Two of these, one at each end, connect a row of three LR44 cells in a toy; that makes 400,000 a year.

The battery bay is 21.2 mm long, 12.2 mm wide and 12 mm deep. The cells lie on their sides on its floor, 11.6 mm across. The row is 16.2 mm long when new and full-sized, but the shortest cells make it 15 mm, and both ends must still press on it. Currents stay well below 0.1 A.

At each end wall the floor, 1.2 mm thick, has a slot 2.95 mm wide and 0.6 mm across. A wire is soldered on from below the floor. The contact goes in from the bay's open side by hand and has to stay in when cells are pulled out. It should resist tarnish for years in a drawer.

At each end 2.5 mm is left for a spring, and it has to follow a row that may be 0.6 mm shorter on its side. A folded leaf fits there. The contact is stamped from phosphor bronze strip 0.2 mm thick, which springs and solders well, and is nickel plated against tarnish.

A back 10.2 mm high and 6 mm wide lies on the end wall. At its top the strip folds through 172 degrees, and a leaf 8.2 mm long comes down to press on the cell. This is the shape as fitted, about 2.5 mm deep. Free, the leaf has to stand about 1 mm further out, so 0.4 mm of spring is left on the shortest cells.

The back's shoulders rest on the floor. A 3 mm tail is pressed through the slot, and barbs of 0.3 mm on each side catch under the floor, so the contact can't be drawn out. A 1.2 mm hole in the tail takes the wire.

The model, in build123d:

```python
"""Battery contact. Its back lies on x = 0, its shoulders on z = 0; the folded leaf presses on the cells."""

from build123d import *

BAY_WALL = 1.2
CONTACT_T, CONTACT_W, CONTACT_H, CONTACT_BEND, CONTACT_FOLD, CONTACT_LEAF = 0.2, 6, 10.2, 0.5, 172, 8.2  # as fitted
CONTACT_TAIL, CONTACT_HOLE, CONTACT_BARB = (3, 5), 1.2, 0.3


def contact_tail():
    """The solder tail, whose barbs lie behind the bay's floor: (down from the shoulders, across)."""
    half, length, behind = CONTACT_TAIL[0] / 2, CONTACT_TAIL[1], BAY_WALL + 0.2
    side = [(0, half), (behind, half), (behind, half + CONTACT_BARB), (behind + 0.4, half + CONTACT_BARB), (length, half - CONTACT_BARB)]
    return side + [(down, -across) for down, across in reversed(side)]


middle = CONTACT_BEND + CONTACT_T / 2
with BuildPart() as part:
    with BuildSketch(Plane.XZ):
        with BuildLine():
            back = Line((CONTACT_T / 2, 0), (CONTACT_T / 2, CONTACT_H))
            fold = JernArc(back @ 1, back % 1, middle, -CONTACT_FOLD)
            PolarLine(fold @ 1, CONTACT_LEAF, direction=fold % 1)
        trace(line_width=CONTACT_T)
    extrude(amount=CONTACT_W / 2, both=True)
    with BuildSketch(Plane.YZ):
        Polygon(*[(across, -down) for down, across in contact_tail()], align=None)
        with Locations((0, 1.5 - CONTACT_TAIL[1])):
            Circle(CONTACT_HOLE / 2, mode=Mode.SUBTRACT)
    extrude(amount=CONTACT_T, dir=(1, 0, 0))

result = part.part
```
